- The two rear posts of a forklift's overhead guard lean toward each other. This part closes the gap low between them and ties them together.
- Datum: centreline, at the posts' foot, measured up along the posts' slope.
- The posts' inner faces stand 488 mm from the centreline at 224 up, and 464 at 505 up. They are painted steel box sections.
- Two 4 mm cables pass through, 6 mm either side of the centreline, at 246 up.
- Clear height between the neighbours: 216 to 600 up.
- Load: somebody leaning on the middle with 500 N.
- Indoors, 150 a year.

A flat plate between the posts does both jobs, so I laser cut it from 4 mm S235 and weld its slanted ends to the posts. No bend is needed.

The plate runs from 224 to 450 mm up. At each post a narrow ear carries on to 505, and a 50 mm radius leads into it. The weld grows longer there, and the plate's edge blends into the post instead of ending in a sharp corner.

A 45 mm hole on the centreline, at 254 up, passes both cables. It leaves only 7.5 mm of plate below it, so I count only the 173.5 mm above the hole. With welded ends, 500 N over about 950 mm gives 59 N m and 128 MPa, about half of yield. The cables would chafe on its bare steel edge, so I line it with a rubber grommet for a 45 mm hole in a 4 mm wall. The grommet is pushed in after painting, before the cables are drawn in. Nothing else passes through the plate, so it has no other hole: a second one would only open the gap again.

The part in build123d (millimetres):

```python
"""Rear panel."""

import math
from build123d import *

GUARD_X = 610
GUARD_LEAN = 5
TUBE_W = 50
POST = [(-1480, 905), (-1625, 1425), (-1482, 2198)]
CUT = Mode.SUBTRACT


def tan(degrees):
    return math.tan(math.radians(degrees))


def both(half):
    """An outline from its half at +u."""
    return [*half, *[(-p[0], *p[1:]) for p in reversed(half)]]


def path(corners, closed=False):
    """Lines through the corners, with an arc at each that has a radius."""
    points, stops = [Vector(*c[:2]) for c in corners], []
    for k, (p, c) in enumerate(zip(points, corners)):
        if len(c) > 2 and c[2] > 0 and (closed or 0 < k < len(points) - 1):
            a, b = (points[k - 1] - p).normalized(), (points[(k + 1) % len(points)] - p).normalized()
            half = math.radians(a.get_angle(b)) / 2
            stops.append((p + a * c[2] / math.tan(half), p + (a + b).normalized() * (c[2] / math.sin(half) - c[2]), p + b * c[2] / math.tan(half)))
        else:
            stops.append((p,))
    edges = []
    for k, stop in enumerate(stops):
        if len(stop) == 3:
            edges.append(Edge.make_three_point_arc(*stop))
        if (closed or k < len(stops) - 1) and (stop[-1] - (ahead := stops[(k + 1) % len(stops)][0])).length > 1e-6:
            edges.append(Edge.make_line(stop[-1], ahead))
    return Wire(edges)


def upright(wire):
    face = Face(wire)
    return face if face.normal_at().Z > 0 else -face


def outline(corners):
    add(upright(path(corners, True)))


def holes(d, *centres):
    with Locations(*centres):
        Circle(d / 2, mode=CUT)


UP_GUARD = math.cos(math.radians(GUARD_LEAN))


def along_guard(a, b, behind=0):
    """The plane across the truck through two corners of a guard tube; it faces the rear."""
    return Plane((0, a[0], a[1] * UP_GUARD), (1, 0, 0), (0, -(b[1] - a[1]) * UP_GUARD, b[0] - a[0])).offset(behind)


def between_tubes(plane, v, t=0):
    """The corner of a plate, t thick on that plane, that meets the inside of the guard at v."""
    z = max(plane.from_local_coords((0, v, w)).Z for w in (0, t))
    return GUARD_X - z * tan(GUARD_LEAN) - TUBE_W / 2 / UP_GUARD, v


edge = lambda v: between_tubes(along_guard(*POST[:2], behind=30), v, 4)
horn = edge(505)[0] - 6
with BuildPart() as panel:
    with BuildSketch():  # its upper corners blend into the posts
        outline(both([edge(224), edge(505), (horn, 505), (horn, 450, 50)]))
        holes(45, (0, 254))  # for the two cables; a rubber grommet lines it
    extrude(amount=4)

result = panel.part
```
